This piece joins four rail blocks to a work table, reaching round a fixed cover between them. Forty are needed yearly.

Datum is the centre of the block tops. The blocks sit at ±37 mm along the travel and ±27 mm across, each 27 mm wide with M3 threads 3.5 mm deep on a 15 x 20 mm pattern. One pair needs an edge to locate it. The cover is 136 mm wide; its side lips end 9.5 mm above datum and its top is at 23 mm. The table's underside lies at 25 mm, with M5 screws from above at ±40 and ±78 mm. A deck lies 1 mm below datum from 47 mm outward.

A belt clamp hangs below on two M3 screws, ±4 mm along and 14.4 mm to the located side. A switch flag needs M3 threads at 15.5 and 24.5 mm along, 8 mm to the other side.

At 202 mm of travel the ends meet buffers 255 mm from mid-travel, 46 mm off centre and 5 mm up. Work of 10 kg may sit to one side; the belt pulls 125 N.

The cover dictates a shallow U: a thin floor under its lips and a riser on each side. I mill it from 6061 plate, channel side first.

The floor is 8 mm thick and passes 1.5 mm below the lips. The 12 mm risers start 72 mm from centre, 4 mm clear of the cover, and stand 25 mm high, so the table passes 2 mm above it. Their M5 threads are 13 mm deep. The length of 106 mm brings the end faces to the buffers at 202 mm of travel.

If one riser took the whole 98 N, the floor would bend over 37.5 mm outside the block. That gives 3,675 N mm on a 106 x 8 mm section, about 3 MPa.

The block screws sit in 3 mm deep counterbores, so M3 x 8 screws reach 3 mm into the threads without bottoming. A ledge 2 mm deep underneath locates the master blocks. It ends 44.5 mm from centre, inside the edge of the deck.

The part in FreeCAD (millimetres):

```python
"""Saddle. Passes under the lips of the Y cover, and rises on both sides to the table."""

import math
import FreeCAD as App
import Part
from FreeCAD import Vector

UP = Vector(0, 0, 1)
DOWN = Vector(0, 0, -1)
G18, G14, G12 = 9.73, 13.16, 20.96  # ISO 228 pipe threads G1/8, G1/4 and G1/2
UNF78 = 22.23  # 7/8-14 UNF, the thread of the retaining nut for bell-inlet mixers
PITCH = {3: 0.5, 4: 0.7, 5: 0.8, 6: 1, 8: 1.25, 10: 1.5, 12: 1, 16: 1, 22: 1.5, G18: 0.907, G14: 1.337, G12: 1.814, UNF78: 1.814}
TAP_DRILL = {3: 2.5, 4: 3.3, 5: 4.2, 6: 5, 8: 6.8, 12: 11, G18: 8.8, UNF78: 20.5}
CLEAR = {3: 3.4, 4: 4.5, 5: 5.5, 6: 6.6, 8: 9}
COUNTERBORE = {3: (6.5, 3.3), 4: (8, 4.3), 5: (10, 5.3), 6: (11, 6.5), 8: (15, 9)}
DRILL_POINT = 118
PLATE = 8
LEDGE = 2


def grid(xs, ys, z):
    return [Vector(x, y, z) for x in xs for y in ys]


def both(size):
    return (-size, size)


RAIL_V = 27
BLOCK_W = 27
BLOCK_ACROSS = 20
BLOCK_S = 37
BLOCK_SINK = 3
SHORT_BLOCK = (34.7, 15)
BELT_BACK = 1.2
PULLEY_R = 9.17
SLIDER_HALF, LEDGE_HALF, LEDGE_W = 53, 32, 4
BLOCK_SCREWS = [Vector(s, v, PLATE) + p for s in both(BLOCK_S) for v in both(RAIL_V) for p in grid(both(SHORT_BLOCK[1] / 2), both(BLOCK_ACROSS / 2), 0)]
CLAMP_T = 8
CLAMP_V = PULLEY_R + BELT_BACK
CLAMP_SCREW_S = 4
SWITCH_V = -1.5
FLAG_S = 20
FLAG_SCREW = (4.5, -6.5)
SADDLE_HALF, RISER_W, SADDLE_H = 84, 12, 25
TABLE_SCREWS = grid(both(40), both(SADDLE_HALF - RISER_W / 2), 0)


def box(x0, x1, y0, y1, start, end, radius=0):
    """A block from one height to another, with its upright edges rounded if a radius is given."""
    block = Part.makeBox(x1 - x0, y1 - y0, end - start, Vector(x0, y0, start))
    if radius:
        upright = [e for e in block.Edges if e.BoundBox.ZLength > (end - start) / 2]
        block = block.makeFillet(radius, upright)
    return block


def centred(wide, deep, start, end, radius=0):
    return box(-wide / 2, wide / 2, -deep / 2, deep / 2, start, end, radius)


def hole(d, points, way, deep):
    return [Part.makeCylinder(d / 2, deep, point, way) for point in points]


def drilled(d, points, way, deep):
    """Blind holes that end in the drill's point."""
    tip = d / 2 / math.tan(math.radians(DRILL_POINT / 2))
    points_of_drill = [Part.makeCone(d / 2, 0, tip, point + way * deep, way) for point in points]
    return hole(d, points, way, deep) + points_of_drill


def tapped(size, points, way, deep):
    """Blind threads, drilled three pitches deeper."""
    return drilled(TAP_DRILL[size], points, way, deep + 3 * PITCH[size]) + hole(size, points, way, deep)


def counterbored(size, points, way, through, sink=None):
    return hole(CLEAR[size], points, way, through) + hole(COUNTERBORE[size][0], points, way, sink or COUNTERBORE[size][1])


def moved(points, x=0, y=0, z=0):
    return [point + Vector(x, y, z) for point in points]


def slider_underside(slider):
    """The ledge for the two master blocks, and the holes for four rail blocks, the belt clamp and the flag."""
    edge = RAIL_V + BLOCK_W / 2
    slider = slider.fuse(box(-LEDGE_HALF, LEDGE_HALF, edge, edge + LEDGE_W, -LEDGE, 0))
    slider = slider.cut(counterbored(3, BLOCK_SCREWS + clamp_screws(), DOWN, PLATE, BLOCK_SINK))
    return slider.cut(hole(3, flag_screws(), UP, PLATE))


def clamp_screws():
    return grid(both(CLAMP_SCREW_S), [CLAMP_V + CLAMP_T / 2], PLATE)


def flag_screws():
    return grid([FLAG_S + s for s in both(FLAG_SCREW[0])], [SWITCH_V + FLAG_SCREW[1]], 0)


saddle = centred(2 * SLIDER_HALF, 2 * SADDLE_HALF, 0, SADDLE_H, 3)
saddle = saddle.cut(centred(4 * SLIDER_HALF, 2 * (SADDLE_HALF - RISER_W), PLATE, SADDLE_H))
saddle = slider_underside(saddle)
saddle = saddle.cut(tapped(5, moved(TABLE_SCREWS, z=SADDLE_H), DOWN, 13))

result = saddle.removeSplitter()
Part.show(result)
```
